A polished stainless tube, 28 mm across, leaves a pneumatic actuator through its floor. Please design the part that guides it there and holds its seal in.

Take heights from the floor's outer face, upward into the floor. The floor can be machined to suit you within 38 mm across, up to 15.5. There the seal's pocket begins, 33.5 mm across; the seal's heel must be backed at exactly that height, but not squeezed. Air at 5 bar presses on the seal from above.

The tube travels 45 mm down and 6 up. The air is dry and unoiled, and there is only a film of grease from assembly. Below the floor you have a bore of 46 mm, and a lid on the moving shaft rises to 12 mm under the face.

The floor is already fixed in the actuator when your part goes in, so it must be fitted from below. Quantity: 1,800 a year.

The bush has to guide a stainless tube without oil, so I turn it from acetal, which runs on steel nearly dry. The bore is 28.2 mm, which gives the tube 0.2 of play, and the bush is 22.5 mm long over all.

It screws in from below with an M36x1.5 thread, 8 mm long. A 42 mm flange seats on the floor's outer face, and from there the nose reaches 15.5 mm up. The seal's heel therefore rests on the nose without being squeezed, whatever the tightening torque. A relief under the flange lets the thread run home.

The thread has little to hold: air on the seal pushes with π/4 × (33.5² − 28²) × 0.5 = 133 N.

The nose is 33.3 mm across, to pass to the edge of the 33.5 mm pocket. Below the flange is a 32 mm hexagon for the spanner. It ends 7 mm under the face, which leaves 5 mm to the lid at its highest.

The model, in CadQuery:

```python
"""Actuator bush, drawn upside down: z = 0 is the floor's outer face, and the nose, which goes up into the floor, points to -z."""

import math

import cadquery as cq

RUN = 0.2
EDGE = 0.5
FINE_PITCH = 1.5
PISTON_TUBE_D = 28
ROD_SEAL_D = 33.5
BUSH_THREAD_D = 36
BUSH_THREAD_LENGTH = 11
BUSH_LENGTH = 15.5
BUSH_FLANGE_D, BUSH_FLANGE_T, BUSH_FLATS, BUSH_HEAD = 42, 2, 32, 7


def relief(d, pitch, z):
    """The groove that an outside thread ends in, from z upward (DIN 76 B)."""
    return cq.Workplane("XY", origin=(0, 0, z)).circle((d + 1) / 2).circle((d - 1.5 * pitch) / 2).extrude(2 * pitch)


# It guides the piston tube and backs the rod seal, which sits in the metal, so that the bush needs no O-ring
bore, nose, thread, flange = (PISTON_TUBE_D + RUN) / 2, (ROD_SEAL_D - RUN) / 2, BUSH_THREAD_D / 2, BUSH_FLANGE_D / 2
part = (
    cq.Workplane("XZ")
    .polyline([
        (bore, -BUSH_LENGTH + RUN), (bore + RUN, -BUSH_LENGTH),
        (nose - RUN, -BUSH_LENGTH), (nose, -BUSH_LENGTH + RUN),
        (nose, -BUSH_THREAD_LENGTH), (thread, thread - nose - BUSH_THREAD_LENGTH), (thread, 0),
        (flange, 0), (flange, BUSH_FLANGE_T - EDGE), (flange - EDGE, BUSH_FLANGE_T), (thread, BUSH_FLANGE_T),
        (thread, BUSH_HEAD - 1), (thread - 1, BUSH_HEAD),
        (bore + EDGE, BUSH_HEAD), (bore, BUSH_HEAD - EDGE),
    ])
    .close()
    .revolve(360, (0, 0, 0), (0, 1, 0))
    .cut(relief(BUSH_THREAD_D, FINE_PITCH, -2 * FINE_PITCH))
)
around_hexagon = (
    cq.Workplane("XY", origin=(0, 0, BUSH_FLANGE_T))
    .circle(flange)
    .polygon(6, BUSH_FLATS / math.cos(math.pi / 6))
    .extrude(BUSH_HEAD)
)

result = part.cut(around_hexagon)
```
